A crawler drill rig stands on four jacks. Its main frame needs a long side member on the left and on the right, 40 a year. Positions: y forward from the rear wall, z up from the ground, in mm.

- Joins two cross beams, 200 wide and z 420 to 670, centred at y 250 and 4400. The front one pushes up with as much as 150 kN per side.
- Carries a floor (25 thick, underside z 317, y 600 to 4100) and a slewing deck (40 thick, top z 500, y 2430 to 3570).
- Holds a boss of 210 diameter at y 2260, z 450.
- Outer decks end flush at z 920, y 620 to 3010. A removable valve plate rests at z 920 and is bolted down at y 1700 and 2200.
- Hoses and a fitter's hand must pass through, behind the boss.
- Ahead of y 3200 a swinging cylinder comes down to z 830.
- Wet, muddy, outdoors.

The worst load is 150 kN at the front beam, 830 mm ahead of the slewing deck: 125 kNm. One plate of S355, 30 thick and 386 high there, sees 125/0.744 = 167 MPa, about half its yield. A cut plate needs no bending and takes beams, floor, decks and boss by welding.

The nose is a fork that holds the front beam on three sides, so the weld does not hang on one face. Its arms stop 20 short of the beam's front, where the corner radius begins. The fork's mouth is 253 high, from z 418.5 to 671.5, because a hollow section of 250 may come 1.5 higher (0.6%) and then does not go into a mouth of 250. A beam of nominal height has a gap of 1.5 above and below; the welds close it. The lower edge runs 10 below the floor and leaves a ledge for the weld.

The top edge is at 920 for the decks and falls to 700 by y 3400, under the swinging cylinder. Two slots, 450 × 200, pass hoses and hands. The boss hole is 210.3, for play before welding. Two M12 threads in the top edge hold the valve plate.

The part in CadQuery (millimetres):

```python
"""Frame side. Its nose is a fork round the front jack beam.

Drawn flat: x runs forward from the rear wall (the brief's y), y up from the ground (the brief's z), and z through the thickness.
"""

import cadquery as cq

PITCH = {3: 0.5, 5: 0.8, 6: 1, 8: 1.25, 10: 1.5, 12: 1.75, 16: 2, 20: 2.5, 24: 3}
WELD_PLAY = 0.3
TOE_H = 20  # the blunt end of a tapered plate, which the weld runs round
FRAME_X, FRAME_T, FRAME_Z, FRAME_TOP = 555, 30, 317, 920
FLOOR_Y = (600, 4100)
BEAM_W = 200
BEAM_H = 250
BEAM_WALL = 10
BEAM_Z = 420
BEAM_TOP, FORK_H = BEAM_Z + BEAM_H, 65
FORK_PLAY = 1.5  # above and below the beam, a hollow section that may come 1.5 higher than its nominal size
JACK_Y = (250, 4400)
WING_Y = (620, 3010)
BRIDGE_HOLES = [(x * (FRAME_X + FRAME_T / 2), y) for x in (-1, 1) for y in (1700, 2200)]
PIVOT = (2260, 450)
PIVOT_BOSS_D = 210


def tapped(origin, d, depth):
    """A blind thread running down -y from origin, with its pilot hole and the drill's point."""
    core, end = (d - PITCH[d]) / 2, depth + 3 * PITCH[d]
    return (
        cq.Workplane("XY", origin=origin)
        .polyline([(0, 0), (0, -end - 0.6 * core), (core, -end), (core, -depth), (d / 2, -depth), (d / 2, 0)])
        .close()
        .revolve(360, (0, 0, 0), (0, 1, 0))
    )


rear, front, tip = JACK_Y[0] + BEAM_W / 2, JACK_Y[1] - BEAM_W / 2, JACK_Y[1] + BEAM_W / 2 - 2 * BEAM_WALL
low, high = BEAM_Z - FORK_PLAY, BEAM_TOP + FORK_PLAY  # the fork's mouth
fork = [(tip, low - TOE_H), (tip, low), (front, low), (front, high), (tip, high), (tip, high + TOE_H), (front, BEAM_TOP + FORK_H), (FLOOR_Y[1], BEAM_TOP)]

side = (
    cq.Workplane("XY")
    .polyline([(rear, BEAM_Z + 20), (FLOOR_Y[0] - 20, FRAME_Z - 10), (FLOOR_Y[1] + 20, FRAME_Z - 10), *fork,
               (3400, 700), (3020, FRAME_TOP), (WING_Y[0] - 20, FRAME_TOP), (rear, BEAM_TOP - 20)])
    .close()
    .extrude(FRAME_T)
    # hose and service openings
    .pushPoints([(y + 250 / 2, 700) for y in (850, 1600)])
    .slot2D(250 + 200, 200)
    .cutBlind(FRAME_T)
    .pushPoints([PIVOT])
    .circle((PIVOT_BOSS_D + WELD_PLAY) / 2)
    .cutBlind(FRAME_T)
)
for x, y in BRIDGE_HOLES:
    if x > 0:
        side = side.cut(tapped((y, FRAME_TOP, FRAME_T / 2), 12, 20))

result = side
```
